Design the body of a short submerged-arc torch: it carries 350 A to the contact tip and leads 2.0 mm wire there. Measure along its axis from the arc.

- The tip has an M8 thread, 9 mm long, and its shoulder at 42 mm. It is changed often and needs a counter-hold.
- An insulating clamp sleeve, bore 16 mm, grips from 63 to 85 mm. The body must slide in it by 8 mm toward the arc, where it stops, and by 24 mm away from it.
- At the top come a 3 mm thick cable lug with an M12 hole, a 6 mm nut M12 x 1.5, and 5 mm of thread for another nut.
- A 6 mm wire liner enters from above. It slides and still bends inside as the torch is set.

Hot flux lies round the tip. Sixty a year.

Brass conducts well enough, turns and threads cleanly, and doesn't rust. The smallest current-carrying section, where the spanner flats cross the tip's thread, is about 140 mm², so 350 A make 2.5 A/mm².

The body is 16 mm in diameter from 42 to 93 mm. There a 20 mm collar meets the sleeve after 8 mm of travel, and is also the seat for the lug, so the current doesn't pass the thread. Above it the M12 x 1.5 stud ends at 110 mm, with its undercut hidden in the lug's thickness.

The upper 52 mm are bored to 7.5 mm, which gives the 6 mm liner room to slide and bend. Below, a 6.8 mm bore runs into the M8 thread.

Two flats, 14 mm apart, take a spanner near the tip. With the torch fully raised they lie inside the sleeve, and 3 mm of the sleeve hang free. I accept that for a short torch.

CAD program (CadQuery, mm):

```python
"""Torch."""

import cadquery as cq

edge = 0.5  # lead-in on turned corners
slip = 0.03
liner_way_d = 7.5
torch_d, torch_flats = 16, 14
tip_u = 20
tip_l = 22
collar_u = 93
collar_t = 3
torch_top = 110
torch_thread = 12
lug_t = 3


def rod(d, start, end):
    return cq.Workplane("XY", origin=(0, 0, start)).circle(d / 2).extrude(end - start)


def make_torch():
    """z is the distance from the arc. The liner slides in its wide bore as the torch is set."""
    nose, way_l = tip_u + tip_l, torch_top - tip_u - tip_l - 16
    collar_top = collar_u + collar_t

    shank = rod(torch_d - slip, nose, collar_u).faces("<Z").chamfer(edge)
    collar = rod(20, collar_u, collar_top).edges("%CIRCLE").chamfer(edge)
    thread = rod(torch_thread, collar_top, torch_top).faces(">Z").chamfer(edge)
    torch = shank.union(collar).union(thread)

    groove = (
        cq.Workplane("XY", origin=(0, 0, collar_top))
        .circle(torch_thread / 2 + 0.5)
        .circle(torch_thread / 2 - 1)
        .extrude(lug_t)
    )
    liner_way = (
        cq.Workplane("XZ")
        .polyline(
            [
                (0, torch_top),
                (liner_way_d / 2 + 0.5, torch_top),
                (liner_way_d / 2, torch_top - 0.5),
                (liner_way_d / 2, torch_top - way_l),
                (0, torch_top - way_l - 0.3 * liner_way_d),
            ]
        )
        .close()
        .revolve(360, (0, 0, 0), (0, 1, 0))
    )
    # spanner flats
    flats = (
        cq.Workplane("XY", origin=(0, 0, nose + 4))
        .pushPoints([(way * (torch_flats + torch_d) / 2, 0) for way in (-1, 1)])
        .rect(torch_d, 2 * torch_d)
        .extrude(11)
    )
    return (
        torch.cut(groove)
        .cut(rod(8, nose, nose + 12))
        .cut(liner_way)
        .cut(rod(6.8, nose, torch_top))  # the tip's tap drill runs through
        .cut(flats)
    )


result = make_torch()
```
